- Lies between a drone's battery and the metal tray above it, and stops the battery creeping under its straps.
- Battery: soft-wrapped, 70 x 140 mm, 1.11 kg, strapped up against the tray.
- Tray: flat aluminium, 88 x 112 mm, its centre 1 mm nearer the drone's middle than the battery's. Three cooling windows, 46 x 24 mm, lie across it on the battery's centre line, at 0 and ±33 mm along the battery's length, and must stay open.
- Straps pass 35 mm either side of the centre line. Button screw heads, 5.7 mm across and 1.65 mm high, stand on the tray near its edges, their centres 37 mm or more from the same line.
- A drifting landing pushes the battery sideways with about 46 N, and at the same time pulls it down, away from the tray, with about 92 N, its weight included.
- Outdoor use; batteries are swapped daily.
- Two for each drone, 120 a year.

Friction has to hold 46 N without hard edges against a soft battery, so this is a sheet of EPDM rubber, which also stands weather. It is cut flat and glued to the tray, so it can't get lost when batteries are changed.

The outline is 60 x 108 mm. That leaves 5 mm to the straps on each side and keeps the pad inside the screws. The three windows repeat the tray's, so air still reaches the battery. What remains is a ladder with 7 mm sides and 9 mm rungs, about 32 cm² of rubber under the straps' squeeze.

At 2 mm thick it stands higher than the 1.65 mm screw heads. The grip depends on how tightly the straps are drawn, and a landing takes up to 92 N off their squeeze just when the grip is needed. So it needs a pull test: 46 N along the battery's length, with 92 N pulling it down, its weight included.

CAD program (FreeCAD, mm):

```python
"""Grip pad. The origin is on the drone's centre axis, 105 mm from the battery's centre; the battery's length runs along y."""

import FreeCAD as App
import Part
from FreeCAD import Vector

WINDOW_R = 6
PACK_AT = 105
TRAY_WINDOW = (46, 24)
STRAP_AT = 30
PAD_W, PAD_L, PAD_T = 60, 108, 2
TRAY_WINDOWS = [(PACK_AT, y) for y in (-STRAP_AT - 3, 0, STRAP_AT + 3)]


def rounded_plate(x, y, width, length):
    """Plate centred on (x, y), PAD_T thick, with its upright edges rounded."""
    box = Part.makeBox(width, length, PAD_T, Vector(x - width / 2, y - length / 2, 0))
    upright = [e for e in box.Edges if abs(e.Vertexes[0].Z - e.Vertexes[1].Z) > PAD_T / 2]
    return box.makeFillet(WINDOW_R, upright)


pad = rounded_plate(PACK_AT, 0, PAD_W, PAD_L)
for x, y in TRAY_WINDOWS:
    pad = pad.cut(rounded_plate(x, y, *TRAY_WINDOW))

result = pad
Part.show(result)
```
